This is the outer half of a toy robot's right leg, the side that everyone sees. It closes against an inner half on the leg's middle plane. Positions are from the hip axis, and depths run outwards from that plane.

- Hip: a fixed 5 mm peg ends at 3.0 mm depth. A screw with a 7 mm head sits on its end and keeps the leg on; the leg must still swing 10° either way.
- Ankle, 46 mm below: a 5 mm pin on the shoe, from 15 to 18.6 mm depth, beyond a 7.8 mm shoulder.
- A rod, 12 mm behind and 11.5 mm below, ends at 3.0 mm depth and must not wander outwards.
- A link's head, 25 mm behind and 3 mm below, is 11 mm across and reaches 4.5 mm depth.
- The shoe reaches 23 mm depth and stays level as the leg swings.
- The body overhangs 11 mm above the hip.
- Loads, shared with the inner half: 37 N at the hip, 10 N at the ankle.

100,000 a year.

A hollow shell with its working features inside suits the job, injection moulded in white ABS with 2 mm walls.

The hip bore is about 5.4 mm. The well for the screw ends at 2.8 mm depth, so the head tightens on the peg and leaves the leg 0.2 mm of play. The ankle pin turns in a 5.3 mm socket on a boss that starts at 15.3 mm, just clear of the shoulder.

A rib at 3.6 mm depth stops the rod 0.6 mm beyond its end. The upper rear edge is cut 4.9 mm deep to let the link's head through. Below the ankle, front and rear are cut away and only a side flap hangs down beside the shoe, which can then stay level as the leg swings.

Two bosses with 1.8 mm pilot holes take screws from the inner half, so no screw that joins the halves shows outside. A lip 1 mm high lines up the seam. The raised panels and grooves are for looks.

The part in build123d (millimetres):

```python
"""Right leg outer. x runs ahead from the body's seam, y up from the floor and z outwards from the leg's middle plane; the hip axis is at x 12, y 82."""

import math
from bisect import bisect
from functools import cache
from itertools import accumulate
from build123d import *

def pad(x, y, wide, high, r=0):
    return [(x + i * wide / 2, y + j * high / 2, r) for i, j in ((1, -1), (1, 1), (-1, 1), (-1, -1))]


WALL = 2.0
DRAFT, RIB_DRAFT = 1.0, 0.6
LEAN = math.tan(math.radians(2))  # of a sculpted wall at the parting
SINK, UNDER, FAR = 1.0, -0.5, 40  # a form is widest SINK under the parting; a room starts at UNDER; no shell is as deep as FAR
LIP_OUT, LIP_IN, LIP_HIGH, LIP_PLAY = 1.25, 1.95, 1.0, 0.1  # seam lip, measured in from the skin
RELIEF = 0.7  # height of raised panels
PILOT_D = 1.8
CLEAR_D = 2.6
LEAD_IN = 0.3
BOSS_D, PILOT_DEEP = 4.6, 14
WELL_D, WELL_FLOOR, TUBE_D = 5.0, 2.0, 7.4  # sunk screw heads
LEG_X = 35
HIP = (12, 82)  # ahead of the body's seam, height
LEG_LONG = 46
ANKLE = (HIP[0], HIP[1] - LEG_LONG)
ROD_LONG = 76
ROD_Z = 70.5  # height of the rod above the floor
PEG_END = 38
PEG_BORE = 5.3
END_PLAY = 0.2
HIP_LEAD_IN = 0.6
WIRE_Z, WIRE_HOLE = 82, 5.0  # way of the motor leads
LEG = [(6, -37, 37, 26.7, 3.2), (16, -34, 35.5, 26.4, 3.2), (26, -29.5, 33, 25.3, 3.2), (36, -24.5, 29.5, 22.5, 2.9), (42, -21.7, 26.7, 19.7, 2.7), (47, -19.5, 24.2, 17.3, 2.4),
       (53, -17.2, 20, 14.3, 2.4), (55, -16.3, 18.6, 13.2, 2.4), (57.5, -16.8, 19.2, 13.9, 2.4), (63, -16.4, 19, 13.7, 2.4), (67.5, -15, 18.2, 12.2, 2.4), (69.5, -14.2, 17.4, 11.3, 2.4),
       (72, -15.3, 18.3, 12.5, 2.4), (77, -16.3, 19, 13.5, 2.4), (83, -13.5, 17, 11.5, 2.4), 89]
HIP_DEPTH, HIP_FLAT = 7, (55, 69)  # the inner half flattens between these heights to pass the pelvis
LEG_ARCH = [(-45, 37, 0), (-20, 36.2, 4), (-15, 9.5, 4), (9, 13, 4), (18, 36.5, 11), (45, 38.5, 0), (45, 0, 0), (-45, 0, 0)]
SHIN_PANEL = [(-15.5, 52.5, 1), (17.5, 52.5, 1), (21, 47, 1), (11, 40.5, 8), (4, 14.5, 8), (-13.5, 14, 8), (-16, 38, 10), (-17.3, 48, 4)]
SHIN_VENTS = [(12, 46, 5.5), (10.3, 41.8, 4.5), (-14.5, 47.5, 2.6), (-14.5, 43.3, 2.8), (-14.3, 39, 3)]
THIGH_PAD, KNEE_PAD = (-2.5, 77.5, 11, 5.5, 2.7), (1, 62, 21, 9, 2)
ANKLE_DISC, DISC_D, DISC_TOP = (-4.5, 25), 18, 28
DISC_MARKS = (-30, -100)
HIP_EYE_D, HIP_WELL_D = 10.2, 7.5
LEG_SCREWS = [(13.5, 49), (-12.8, 47.5)]
LINK_HEAD_HALF = 4.5
LINK_NOTCH = [(-6.7, 68.3, 3), (-6.7, 95, 0), (-25, 95, 0), (-25, 68.3, 0)]
ROD_SLOT, ROD_LAND, ROD_FUNNEL, FUNNEL_WALL = (2.4, 8), 0.8, 2, 1.2  # a funnel leads the rod to its slot at the leg's seam
TRUNNION_D = 5.0
TRUNNION_SEAT = 15


def section(x, a, b, depth, n, upright):
    """Half a superellipse across a row: a to b wide, leaning in for draft from just under the parting."""
    mid, half, high = (a + b) / 2, (b - a) / 2, depth + SINK
    lean = min(LEAN * high, 0.3 * half)
    spot = (lambda u, v, w: Vector(v, u, w)) if upright else Vector
    turns = [k * math.pi / 200 for k in range(201)]
    rise = [math.sin(t) ** (2 / n) if 0 < k < 200 else 0 for k, t in enumerate(turns)]
    fine = [(mid + (half - lean * r) * math.copysign(abs(math.cos(t)) ** (2 / n), math.cos(t)), high * r - SINK) for t, r in zip(turns, rise)]
    run = [0, *accumulate(map(math.dist, fine, fine[1:]))]
    inner = [(bisect(run, s := run[-1] * k / 14) - 1, s) for k in range(1, 14)]
    points = [fine[0], *([p + (q - p) * (s - run[i]) / (run[i + 1] - run[i]) for p, q in zip(fine[i], fine[i + 1])] for i, s in inner), fine[-1]]
    ways = [spot(0, -lean, way * high).normalized() * (run[-1] / 14) for way in (1, -1)]
    arch = Edge.make_spline([spot(x, *p) for p in points], ways, parameters=list(range(15)), scale=False)
    return Wire([arch, Edge.make_line(spot(x, *fine[-1]), spot(x, *fine[0]))])


def even(rows, count):
    """Rows at even steps, on curves that pass through the given ones and never overshoot them."""
    steps = [math.hypot(b[0] - a[0], max(abs(v - u) for u, v in zip(a[1:4], b[1:4]))) for a, b in zip(rows, rows[1:])]
    rates = [[(v - u) / h for u, v in zip(a, b)] for a, b, h in zip(rows, rows[1:], steps)]
    slopes = [rates[0], *([2 * p * q / (p + q) if p * q > 0 else 0 for p, q in zip(a, b)] for a, b in zip(rates, rates[1:])), rates[-1]]
    run, out = [0, *accumulate(steps)], []
    for i in range(count):
        k = min(bisect(run, s := i * run[-1] / (count - 1)), len(steps)) - 1
        t, h = (s - run[k]) / steps[k], steps[k]
        out.append([(1 + 2 * t) * (1 - t) ** 2 * a + t * (1 - t) ** 2 * h * p + t * t * (3 - 2 * t) * b + t * t * (t - 1) * h * q
                    for a, b, p, q in zip(rows[k], rows[k + 1], slopes[k], slopes[k + 1])])
    return out


def laid(rows, wall):
    """The rows (x, a, b, depth, n) of a form, moved in by wall. A bare number at either end is the tip of a rounded end."""
    def tip(x, row):
        mid, half = (row[1] + row[2]) / 2, (row[2] - row[1]) / 2
        return [(x + (row[0] - x) * f ** 2.2, mid - f * half, mid + f * half, f * (row[3] + SINK) - SINK, row[4]) for f in (0.15, 0.3, 0.5, 0.75)]
    shut = [not isinstance(r, tuple) for r in (rows[0], rows[-1])]
    given = [r for r in rows if isinstance(r, tuple)]
    given = (tip(rows[0], given[0]) if shut[0] else []) + given + (tip(rows[-1], given[-1])[::-1] if shut[1] else [])
    if not wall:
        return given
    fine, way, out = even(given, 600), math.copysign(1, wall), []
    first, last = fine[0][0] + wall * shut[0], fine[-1][0] - wall * shut[1]
    for k in range(41):
        x = first + (last - first) * (0.001 + 0.998 * (1 - math.cos(math.pi * k / 40)) / 2)
        near = [(r, math.sqrt(wall ** 2 - (r[0] - x) ** 2)) for r in fine if abs(r[0] - x) < abs(wall)]
        a, b, depth = (side * way * min(side * way * r[i] - d for r, d in near) for i, side in ((1, -1), (2, 1), (3, 1)))
        if b - a > 1 and depth + SINK > 0.5:
            out.append((x, a, b, depth, near[len(near) // 2][0][4]))
    return out


def form(rows, wall=0, upright=False, count=26):
    """The smooth half body through the rows, along x or upright along y. With a wall, the room inside it; with a negative one, the level of a raised panel."""
    whole = Solid.make_loft([section(*r, upright) for r in even(laid(rows, wall), count)])
    return whole.split(Plane.XY.offset(UNDER if wall > 0 else 0), Keep.TOP)


def outline(corners, grow, z):
    """A closed outline through corners (x, y, radius), moved outward by grow."""
    points = [Vector(c[0], c[1], z) for c in corners]
    hand = math.copysign(1, sum(p.X * q.Y - q.X * p.Y for p, q in zip(points, points[1:] + points[:1])))
    bends = []
    for k, p in enumerate(points):
        a, b = (p - points[k - 1]).normalized(), (points[(k + 1) % len(points)] - p).normalized()
        turn = math.atan2(a.cross(b).Z, a.dot(b))
        out = Vector(a.Y + b.Y, -a.X - b.X).normalized() * hand
        p, convex = p + out * (grow / math.cos(turn / 2)), math.copysign(1, turn * hand)
        r = max(corners[k][2] + grow * convex, 0.1) if len(corners[k]) > 2 and corners[k][2] else 0
        leg = r * abs(math.tan(turn / 2))
        bends.append((p - a * leg, p - out * (convex * r * (1 / math.cos(turn / 2) - 1)), p + b * leg, r))
    edges = []
    for (start, middle, end, r), after in zip(bends, bends[1:] + bends[:1]):
        edges += ([Edge.make_three_point_arc(start, middle, end)] if r else []) + [Edge.make_line(end, after[0])]
    return Wire(edges)


def prism(corners, z0, z1=FAR, draft=DRAFT, grow=0):
    """The outline at z0, drawn to z1. It narrows on its way by the draft, or widens if that is negative."""
    return Solid.make_loft([outline(corners, grow, z0), outline(corners, grow - abs(z1 - z0) * math.tan(math.radians(draft)), z1)], True)


def turned(profile, at=(0, 0, 0), axis=(0, 0, 1)):
    """A solid of revolution from points (radius, height)."""
    face = Face(Wire.make_polygon([(r, 0, z) for r, z in profile]))
    return Plane(at, z_dir=axis).location * Solid.revolve(face, 360, Axis.Z)


def peg(x, y, d, z0, z1=FAR, draft=DRAFT):
    """A round of diameter d at z0, drafted toward z1 like a prism."""
    return turned([(0, z0), (d / 2, z0), (d / 2 - abs(z1 - z0) * math.tan(math.radians(draft)), z1), (0, z1)], (x, y, 0))


def rib(x, y, wide, high, z0=0):
    return prism(pad(x, y, wide, high), z0, FAR, -RIB_DRAFT)


def pilot(bore, z0, deep):
    """(radius, height) of a cored hole from its mouth to its end: it has its size a little way in."""
    way, slope = math.copysign(1, deep), math.tan(math.radians(RIB_DRAFT))
    return [(bore / 2 + LEAD_IN, z0), (bore / 2 + 3 * slope, z0 + way * LEAD_IN), (bore / 2 + (3 + LEAD_IN - abs(deep)) * slope, z0 + deep), (0, z0 + deep)]


def boss(x, y, z0=0, d=BOSS_D, bore=PILOT_D, deep=PILOT_DEEP):
    """A boss with its pilot hole and lead-in; the hole ends on the wall if that comes first."""
    root = d / 2 + (FAR - z0) * math.tan(math.radians(RIB_DRAFT))
    return turned([*pilot(bore, z0, deep)[::-1], (d / 2, z0), (root, FAR), (0, FAR)], (x, y, 0))


def well(x, y, floor=WELL_FLOOR):
    """The counterbore that sinks a screw's head."""
    return peg(x, y, WELL_D, floor, FAR, -RIB_DRAFT)


def tube(x, y, z0=0, floor=WELL_FLOOR):
    """The wall round a well."""
    return peg(x, y, TUBE_D, z0, FAR, -RIB_DRAFT)


def screw_hole(x, y, floor=WELL_FLOOR):
    return peg(x, y, CLEAR_D, UNDER / 2, floor + 0.5, 0)


def rim(solids):
    """What the solids cover on the parting plane."""
    faces = [Pos(0, 0, -f.center().Z) * f for s in solids for f in [s.faces().filter_by(GeomType.PLANE).sort_by(Axis.Z)[0]]]
    faces = [f if f.normal_at().Z > 0 else -f for f in faces]
    return Sketch() + faces


def tongue(forms, gaps):
    """The lip that stands out of one half's seam; forms(wall) gives the shell's bodies."""
    band = rim(forms(LIP_OUT)) - rim(forms(LIP_IN)) - [Face(outline(g, 0, 0)) for g in gaps]
    return [Solid.extrude(f, (0, 0, -LIP_HIGH)) for f in band.faces() if f.area > 2]


def rebate(forms, gaps):
    """The step that takes the other half's lip."""
    band = rim(forms(LIP_OUT - LIP_PLAY)) - [Face(outline(g, -0.4, 0)) for g in gaps]
    return [Solid.extrude(Pos(0, 0, UNDER / 2) * f, (0, 0, LIP_HIGH + LIP_PLAY - UNDER / 2)) for f in band.faces()]


def shell(outside, inside, lips=()):
    with BuildPart() as piece:
        add(outside)
        add(inside, mode=Mode.SUBTRACT)
        if lips:
            add(lips)
    return piece.part


@cache
def leg(wall, outer):
    rows = LEG
    if not outer:
        share = lambda z: min(max((z - HIP_FLAT[0]) / (HIP_FLAT[1] - HIP_FLAT[0]), 0), 1) ** 1.5
        rows = [(*r[:3], r[3] + (HIP_DEPTH - 0.2 - r[3]) * share(r[0]), r[4] + 1.2 * share(r[0])) for r in LEG[:-1]] + LEG[-1:]
    return form(rows, wall, upright=True, count=48)


LEG_GAPS = [pad(0, 20, 90, 40), pad(-15, 82, 21, 31), pad(*HIP, 14, 15), pad(-15, LEG_SCREWS[1][1], 12, 11), pad(17, LEG_SCREWS[0][1], 12, 11)]
HIP_SEAT = PEG_END - LEG_X - END_PLAY  # floor of the hip screw's well


def rod_funnel(grow=0, z0=-1):
    slot, slope = pad(0, ROD_Z, *ROD_SLOT, 0.5), math.tan(math.radians(DRAFT))
    levels = [(z0, z0 * slope), (ROD_LAND, ROD_LAND * slope), (HIP_DEPTH, ROD_FUNNEL), (2 * HIP_DEPTH, ROD_FUNNEL + HIP_DEPTH * slope)]
    return Solid.make_loft([outline(slot, grow + wider, z) for z, wider in levels], True)


@cache
def leg_outside(outer):
    x, y = ANKLE_DISC
    with BuildPart() as skin:
        add(leg(0, outer))
        add(leg(-RELIEF, outer) & prism(SHIN_PANEL, 2))
        add(turned([(0, 21), (DISC_D / 2 + 1.8, 21), (DISC_D / 2 + 1.4, DISC_TOP - 1.4), (DISC_D / 2, DISC_TOP - 1.1), (DISC_D / 2 - 0.6, DISC_TOP - 0.2), (0, DISC_TOP)], (x, y, 0)))
        add([Pos(x, y + 1.5) * Rot(0, 0, turn) * prism(pad(4, 0, 9, 1.1), DISC_TOP - 0.6, DISC_TOP + 1, -5) for turn in DISC_MARKS], mode=Mode.SUBTRACT)
        add(peg(*HIP, HIP_EYE_D, 0, HIP_DEPTH))
        if outer:
            add([leg(-RELIEF, outer) & prism(pad(*panel), 6) for panel in (THIGH_PAD, KNEE_PAD)])
            for u, v, long in SHIN_VENTS:
                add(prism(pad(u, v, long, 1.5, 0.7), 4, FAR, -RIB_DRAFT) - leg(0.2, outer), mode=Mode.SUBTRACT)
            add(peg(*HIP, HIP_WELL_D, HIP_SEAT, FAR, -DRAFT), mode=Mode.SUBTRACT)
        else:
            add([well(u, v) for u, v in LEG_SCREWS], mode=Mode.SUBTRACT)
            add(rod_funnel(), mode=Mode.SUBTRACT)
            add(peg(*HIP, PEG_BORE - 0.2, HIP_DEPTH - HIP_LEAD_IN - 0.1, HIP_DEPTH + 0.5, -45), mode=Mode.SUBTRACT)
    return skin.part


@cache
def leg_inside(outer):
    with BuildPart() as room:
        add(leg(WALL, outer))
        add(peg(*ANKLE_DISC, DISC_D - 1, 15, DISC_TOP - WALL - 0.4))
        if not outer:
            add(rebate(lambda wall: [leg(wall, outer)], LEG_GAPS))
        add(peg(*HIP, HIP_EYE_D - 0.3, 0, FAR, -RIB_DRAFT), mode=Mode.SUBTRACT)
        add(boss(*ANKLE, TRUNNION_SEAT + 0.3, TRUNNION_D + 3.4, TRUNNION_D + 0.3), mode=Mode.SUBTRACT)  # ankle socket
        add([(boss if outer else tube)(x, y) for x, y in LEG_SCREWS], mode=Mode.SUBTRACT)
        if outer:
            add(rib(0, ROD_Z, 1.6, ROD_SLOT[1], ROD_LONG / 2 - LEG_X + 0.6), mode=Mode.SUBTRACT)  # keeps the rod from wandering
        add(peg(*HIP, PEG_BORE + 0.15, UNDER, HIP_SEAT + 0.5 if outer else HIP_DEPTH - LEAD_IN, RIB_DRAFT))
        add(prism(LEG_ARCH, UNDER, 32))
        add(prism(LINK_NOTCH, UNDER, LINK_HEAD_HALF + 0.4 if outer else 12))
        if not outer:
            add([screw_hole(x, y) for x, y in LEG_SCREWS])
            add(rod_funnel(FUNNEL_WALL, 0), mode=Mode.SUBTRACT)
            add(peg(1, WIRE_Z, WIRE_HOLE, 1, 9))
    return room.part


@cache
def leg_lip():
    return tongue(lambda wall: [leg(wall, True)], LEG_GAPS)


@cache
def make_right_leg_outer():
    return shell(leg_outside(True), leg_inside(True), leg_lip())


result = make_right_leg_outer()
```
